Top floor of a spray drone's body. Datum: body centre on its underside, x forward, mm.
- Six arms, at 30° and every 60° on, are clamped below: M5 screws 21 either side of each arm, at radii 125 and 345 (205 at 90° and 270°). Clamp bolts at ±44 are turned from above. M5 index screws on the arm lines: radius 345 at 30° and 150°, else 125.
- Wall insides: x ±371.8, y ±228.8, corners 379.8 from centre. M4 screws 12 up, at x ±25, ±170, ±290 and y ±85.
- M4 on top: (±217, ±110), (−328, ±99), (250, 104.5), (250, 213.5), (±214, −175), (±276, −175)
- M3: (±231, ±68), (±283, ±68)
- M5: (±282, ±132)
- Dampers, 6 wide: (326, ±44), (356, ±44)
- Leads, 20 wide: (341, 78)
- Pass: pumps, 126×88 over their ports and 59 high, at (±115, 172); hub, 166, central; fuel ports, 30, at (±170, −185), (−160, −36)
- Lift: 3.2 kN at radius 205
- 60 yearly

The floor joins six arms to four walls and is full of holes, so I cut it by laser from 2.5 mm 5052-H32 and bend up a 19 mm flange on each straight side. The flanges take the wall screws and stiffen the edge. The worst lift enters at radius 205, only 21 mm inside the side flanges, where the sheet is least free to bend. The slanted corners have no flange and stop short of the walls.

M4 screws go into self-clinching nuts, in 5.4 mm holes, because 2.5 mm of sheet holds too few threads. The M5 clamp screws pass 5.5 mm holes into the clamps below. Over each clamp bolt a 10 mm hole lets the head and key through.

A 170 mm round opening frees the hub. Four hatches of 136 × 78 mm free the pumps and pass two fuel ports. A pump is 88 mm wide over its ports, so it is turned on its side, where it is 59 mm wide, and moved 9 mm outward before it is lifted. One of two 64 × 116 mm openings passes the third fuel port.

The model, in build123d:

```python
"""Upper deck."""

import math
from build123d import *

ARM_Z = 655
ARM_ANGLES = (30, 90, 150, 210, 270, 330)
LEG_ARMS = (0, 2, 3, 5)
LEAN = 7  # the rotors over the legs lean sideways, so that thrust adds to their yaw torque
LEANS = (-LEAN, 0, -LEAN, LEAN, 0, LEAN)
CLEAR = {3: 3.4, 4: 4.5, 5: 5.5, 6: 6.6}  # clearance holes
CLINCH = {4: (5.4, 7.9, 2), 5: (6.4, 8.7, 2)}  # self-clinching nuts: hole, body and height
ROOT_H = 45
ROOT_BOLT = 44
ROOT_SCREW = 21
ROOT_ACCESS_D = 10
ROOT_INNER, ROOT_OUTER_LEG, ROOT_OUTER_END = 125, 345, 205
BODY_X = 373
BODY_Y = 230
SKIN = 1.2
DECK_T, DECK_FLANGE, DECK_FACET, DECK_SCREW = 2.5, 19, 373, 12
LOWER_Z, UPPER_Z = ARM_Z - ROOT_H, ARM_Z + ROOT_H + DECK_T  # top faces of the decks
PANEL_SCREWS, NOSE_SCREWS = (-290, -170, -25, 25, 170, 290), (-85, 85)
DECK_EYE_D, HATCH, HATCH_AT = 170, (136, 78), (124, 174)  # manifolds and pumps lift out through these
POST_AT = (282, 132)
FUEL_SIZE = (400, 436, 93)
PAD_AT = (170, 110)
STRAP_SCREW = 16
PACK_PLAY = 0.5
FUEL_SPAN = FUEL_SIZE[0] + 2
BIG_PACK, BIG_PACK_AT, SMALL_PACK, SMALL_PACK_AT = (165, 64, 56), (-328, 0), (76, 23, 68), (250, 159)  # two small packs lie side by side
BOARD = (62, 146)
BOARD_X = 257
BOARD_EDGE = 5
AUTOPILOT_AT = (341, 0)
DAMPERS = (30, 88)
DAMPER_NECK = 6
RADIO_AT = (245, -175)
RADIO_SCREW = 31
OUTRIGGER_SCREW = 22
RISER_AT, RISER_D = (341, 78), 20
SIDES = (1, -1)
QUADRANTS = ((1, 1), (-1, 1), (-1, -1), (1, -1))


def cos(degrees):
    return math.cos(math.radians(degrees))


def sin(degrees):
    return math.sin(math.radians(degrees))


def facing(origin, z, x=None):
    """A place whose own z points the given way."""
    return Location(Plane(origin=origin, z_dir=z, x_dir=x))


def point(place, *p):
    return (place * Pos(*p)).position


ARMS = [Pos(0, 0, ARM_Z) * Rot(0, 0, a) for a in ARM_ANGLES]
ROOTS = [(k, r) for k in range(6) for r in (ROOT_INNER, ROOT_OUTER_LEG if k in LEG_ARMS else ROOT_OUTER_END)]
ROOT_BOLTS = [tuple(point(ARMS[k], r, s * ROOT_BOLT, 0))[:2] for k, r in ROOTS for s in SIDES]
CROWN_SCREWS = [tuple(point(ARMS[k], r, s * ROOT_SCREW, 0))[:2] for k, r in ROOTS for s in SIDES]
INDEX_SCREWS = [tuple(point(ARMS[k], r, 0, 0))[:2] for k, r in ROOTS if (r == ROOT_INNER) == (LEANS[k] >= 0)]
DECK_SCREW_ZS = (LOWER_Z - DECK_SCREW, UPPER_Z - DECK_T + DECK_SCREW)


def corners(dx, dy, at=(0, 0)):
    return [(at[0] + sx * dx / 2, at[1] + sy * dy / 2) for sx, sy in QUADRANTS]


BOARD_HOLES, BOXES = corners(BOARD[0] - 2 * BOARD_EDGE, BOARD[1] - 2 * BOARD_EDGE), [Rot(0, 0, turn) * Pos(BOARD_X, 0, UPPER_Z) for turn in (0, 180)]
FUEL_STRAPS = [Pos(0, s * PAD_AT[1], UPPER_Z) for s in SIDES]
BIG_PACK_PLACE, SMALL_PACK_PLACE = Pos(*BIG_PACK_AT, UPPER_Z) * Rot(0, 0, 90), Pos(*SMALL_PACK_AT, UPPER_Z) * Rot(0, 0, 90)
STRAP_SCREWS = [tuple(point(p, s * (span / 2 + STRAP_SCREW), 0, 0))[:2]
    for p, span in (*((p, FUEL_SPAN) for p in FUEL_STRAPS), (BIG_PACK_PLACE, BIG_PACK[0] + 2 * PACK_PLAY), (SMALL_PACK_PLACE, SMALL_PACK[0] + 2 * PACK_PLAY))
    for s in SIDES]
RADIO_SCREWS = [(side * RADIO_AT[0] + s * RADIO_SCREW, RADIO_AT[1]) for side in SIDES for s in SIDES]
BOARD_POSTS = [tuple(point(box, *hole, 0))[:2] for box in BOXES for hole in BOARD_HOLES]
CANOPY_POSTS = corners(2 * POST_AT[0], 2 * POST_AT[1])
UPPER_NUTS = STRAP_SCREWS + RADIO_SCREWS
OUTRIGGER_SCREWS = [(s * OUTRIGGER_SCREW, DECK_SCREW_ZS[0]) for s in SIDES]


def half_section(*points):
    """An (r, z) outline, to be revolved about z."""
    with BuildSketch(Plane.XZ) as section:
        with BuildLine():
            Polyline(*points, close=True)
        make_face()
    return section.sketch


def bent_section(points, t, plane):
    """Sheet of thickness t along a middle line, bent at an inside radius of t."""
    with BuildSketch(plane) as section:
        with BuildLine():
            FilletPolyline(*points, radius=1.5 * t)
        trace(line_width=t)
    return section.sketch


def mirrored(*points):
    """A closed outline from its right half."""
    return [*points, *((-x, y) for x, y in reversed(points))]


def cutter(d, depth, lead=0):
    """A hole from z = 0 down, with a lead-in."""
    mouth = [(d / 2, -lead), (d / 2 + lead, 0)] if lead else [(d / 2, 0)]
    with BuildPart() as hole:
        revolve(half_section((0, 0), (0, -depth), (d / 2, -depth), *mouth))
    return hole.part


def octagon(x, y, facet):
    """The body's plan, from its half length, half width and the distance of its facets."""
    a = ARM_ANGLES[0]
    near, far = (facet - x * cos(a)) / sin(a), (facet - y * sin(a)) / cos(a)
    return mirrored((far, -y), (x, -near), (x, near), (far, y))


def deck_pan(rise):
    """A deck on z = 0 with four flanges, bent up (1) or down (-1), with holes for the panels' clinch nuts."""
    x, y = BODY_X - SKIN, BODY_Y - SKIN
    plan = octagon(x - 2 * DECK_T, y - 2 * DECK_T, DECK_FACET)
    mid, edge = DECK_T / 2, DECK_T / 2 + rise * (DECK_FLANGE - DECK_T / 2)
    with BuildPart() as pan:
        with BuildSketch():
            Polygon(*plan, align=None)
        extrude(amount=DECK_T)
        for plane, out, half in ((Plane.YZ, y, plan[3][0]), (Plane.XZ, x, plan[2][1])):
            extrude(bent_section([(-out + mid, edge), (-out + mid, mid), (out - mid, mid), (out - mid, edge)], DECK_T, plane), amount=half, both=True)
        with Locations(*flange_screws(rise)):
            add(cutter(CLINCH[4][0], DECK_T + 1), mode=Mode.SUBTRACT)
        with Locations(*CROWN_SCREWS):
            Hole(CLEAR[5] / 2)
    return pan.part


def flange_screws(rise):
    """Where the screws of the panels, and below those of the radar's bracket, enter a deck's flanges."""
    z = DECK_T / 2 + rise * (DECK_SCREW - DECK_T / 2)
    ends = [(s, y) for s in SIDES for y in NOSE_SCREWS] + [(1, y) for y, _ in OUTRIGGER_SCREWS if rise < 0]
    return [facing((x, s * (BODY_Y - SKIN), z), (0, s, 0)) for s in SIDES for x in PANEL_SCREWS] + [facing((s * (BODY_X - SKIN), y, z), (s, 0, 0)) for s, y in ends]


with BuildPart() as deck:
    add(deck_pan(1))
    with BuildSketch():
        Circle(DECK_EYE_D / 2)
        with Locations(*corners(2 * HATCH_AT[0], 2 * HATCH_AT[1])):
            RectangleRounded(*HATCH, 16)
        with Locations((-175, 0), (175, 0)):
            RectangleRounded(64, 116, 20)
        with Locations(RISER_AT):
            Circle(RISER_D / 2)
        with Locations(*CANOPY_POSTS, *INDEX_SCREWS):
            Circle(CLEAR[5] / 2)
        with Locations(*ROOT_BOLTS):
            Circle(ROOT_ACCESS_D / 2)
        with Locations(*UPPER_NUTS):
            Circle(CLINCH[4][0] / 2)
        with Locations(*BOARD_POSTS):
            Circle(3 / 2)
        with Locations(*corners(*DAMPERS, AUTOPILOT_AT)):
            Circle(DAMPER_NECK / 2)
    extrude(amount=DECK_T, mode=Mode.SUBTRACT)

result = deck.part
```
